Under a vehicle's deck, this part holds the tops of the two upright rods that guide one sprung wheel. Measured down from the deck's underside and from the point midway between the rods, it meets the rods (15.96 mm, M8 in their ends) at ±89 mm, ending 10 mm down; two 22 mm springs at ±58, ending 22 down, with up to 312 N each; a rubber stop at 0, 8 mm high with its face 32 down and a barb for an 8 mm hole in 3 mm; a shelf 90 mm wide, seated 7 down on M5 screws at ±25; M5 rack screws through the deck at ±58 and ±120, 13 mm inboard and 12 outboard of the rods; and the chassis wall, 17 mm outboard, with M6 screws at ±44 and ±105, 16 down. The shelf's leg stands 21 mm inboard, each rod pushes sideways with up to 350 N, and 400 are needed a year.

The rods must stay parallel or the wheel sticks, and a folded chassis wall can't promise that. So both rod seats are bored in one block at one setting, 16 mm wide and 14 deep.

The block is 6061-T6, 254 x 35 x 24 mm, milled, tumbled and anodised. Its top meets the deck, so a rack's screws pull on solid metal through eight M5 threads 13 mm deep. A rebate 92 mm wide and 7 deep takes the shelf below deck level. The M8 heads are sunk 5 mm for the same reason.

Underneath, two recesses 23 mm wide and 2 deep keep the springs in place. In the middle, a 14 mm pocket from above leaves a 3 mm floor with an 8 mm hole, as the stop's barb needs. Four M6 threads in the back take the wall screws.

CAD program (FreeCAD, mm):

```python
"""Spring bridge. Holds both rods of a wheel in seats bored at one setting, and takes springs, bump stop and shelf; its origin is between the rods, on the block's underside, 24 below the deck's; z points up, its back is at +y"""

import FreeCAD as App
import Part
from FreeCAD import Vector

PITCH = {3: 0.5, 4: 0.7, 5: 0.8, 6: 1.0, 8: 1.25, 12: 1.5}
CLEAR = {3: 3.4, 4: 4.5, 5: 5.5, 6: 6.6, 8: 9.0}
LEAD_IN = 0.5  # chamfer on bores and spigots
HEIGHT = 250
DECK_T = 5
DECK_Z = HEIGHT - DECK_T
BRIDGE_HOLE_X, BRIDGE_HOLE_Y = 31, (100, 125)  # before and behind each guide rod: the user's racks screw through the deck into the spring bridges
WHEEL_R = 100
AXLE_Z = WHEEL_R
BUMP = 8
ROD_X = 89
ROD_Y = 113
ROD_D = 16
ROD_SEAT = 14
ROD_SCREW_SINK = (15, 5)
CARRIER_H = 150
CARRIER_BELOW = 45
CARRIER_ABOVE = CARRIER_H - CARRIER_BELOW
STOP_HOLE = 8
STOP_ROOM = 14
UPPER_STOP_H = 8
BRIDGE_L, BRIDGE_W, BRIDGE_THREAD, BRIDGE_REBATE = 254, 35, 13, (92, 7)
BRIDGE_Z = AXLE_Z + CARRIER_ABOVE + BUMP + UPPER_STOP_H
BRIDGE_H = DECK_Z - BRIDGE_Z
BRIDGE_BOLT_X = (-105, -44, 44, 105)
BRIDGE_BOLT_Z = 8
BRIDGE_BOLT_THREAD = 15
SPRING_X, SPRING_POCKET, SPRING_SEAT = 58, 23, 2
PLATE_T = 3
WALL_Y = 130
SHELF_SCREW_X = 25
SHELF_THREAD = 9
SIDES = (-1, 1)


def tapped(d, depth):
    """A blind thread under z = 0, drilled three pitches deeper."""
    drilled = depth + 3 * PITCH[d]
    thread = Part.makeCylinder(d / 2, depth, Vector(0, 0, -depth))
    core = Part.makeCylinder(core_drill(d) / 2, drilled, Vector(0, 0, -drilled))
    return thread.fuse(core).removeSplitter()


def core_drill(d):
    return round(d - PITCH[d] + 0.01, 1)


def seat_bore(d, depth):
    """A bore under z = 0 with its lead-in."""
    points = [(0, -depth), (d / 2, -depth), (d / 2, -LEAD_IN), (d / 2 + LEAD_IN, 0), (0, 0), (0, -depth)]
    half = Part.Face(Part.makePolygon([Vector(r, 0, z) for r, z in points]))
    return half.revolve(Vector(0, 0, 0), Vector(0, 0, 1), 360)


BRIDGE_BACK = WALL_Y - ROD_Y
BRIDGE_THREADS = [(rod * ROD_X + s * BRIDGE_HOLE_X, y - ROD_Y) for rod in SIDES for s in SIDES for y in BRIDGE_HOLE_Y]

(width, depth), (sink_d, sink) = BRIDGE_REBATE, ROD_SCREW_SINK
origin, x_axis = Vector(0, 0, 0), Vector(1, 0, 0)

bridge = Part.makeBox(BRIDGE_L, BRIDGE_W, BRIDGE_H, Vector(-BRIDGE_L / 2, BRIDGE_BACK - BRIDGE_W, 0))

cuts = []
for s in SIDES:
    cuts.append(seat_bore(ROD_D, ROD_SEAT).rotated(origin, x_axis, 180).translated(Vector(s * ROD_X, 0, 0)))
    cuts.append(Part.makeCylinder(SPRING_POCKET / 2, SPRING_SEAT, Vector(s * SPRING_X, 0, 0)))

cuts.append(Part.makeBox(width, 2 * BRIDGE_W, depth, Vector(-width / 2, -BRIDGE_W, BRIDGE_H - depth)))
cuts.append(Part.makeCylinder(STOP_HOLE / 2, BRIDGE_H))
cuts.append(Part.makeCylinder(STOP_ROOM / 2, BRIDGE_H - PLATE_T, Vector(0, 0, PLATE_T)))
for s in SIDES:
    cuts.append(Part.makeCylinder(CLEAR[8] / 2, BRIDGE_H, Vector(s * ROD_X, 0, 0)))
    cuts.append(Part.makeCylinder(sink_d / 2, sink, Vector(s * ROD_X, 0, BRIDGE_H - sink)))
for x, y in BRIDGE_THREADS:
    cuts.append(tapped(5, BRIDGE_THREAD).translated(Vector(x, y, BRIDGE_H)))
for s in SIDES:
    cuts.append(tapped(5, SHELF_THREAD).translated(Vector(s * SHELF_SCREW_X, 0, BRIDGE_H - depth)))

for x in BRIDGE_BOLT_X:
    bolt = tapped(6, BRIDGE_BOLT_THREAD).rotated(origin, x_axis, -90)
    cuts.append(bolt.translated(Vector(x, BRIDGE_BACK, BRIDGE_BOLT_Z)))

for tool in cuts:
    bridge = bridge.cut(tool)

result = bridge.removeSplitter()
Part.show(result)
```
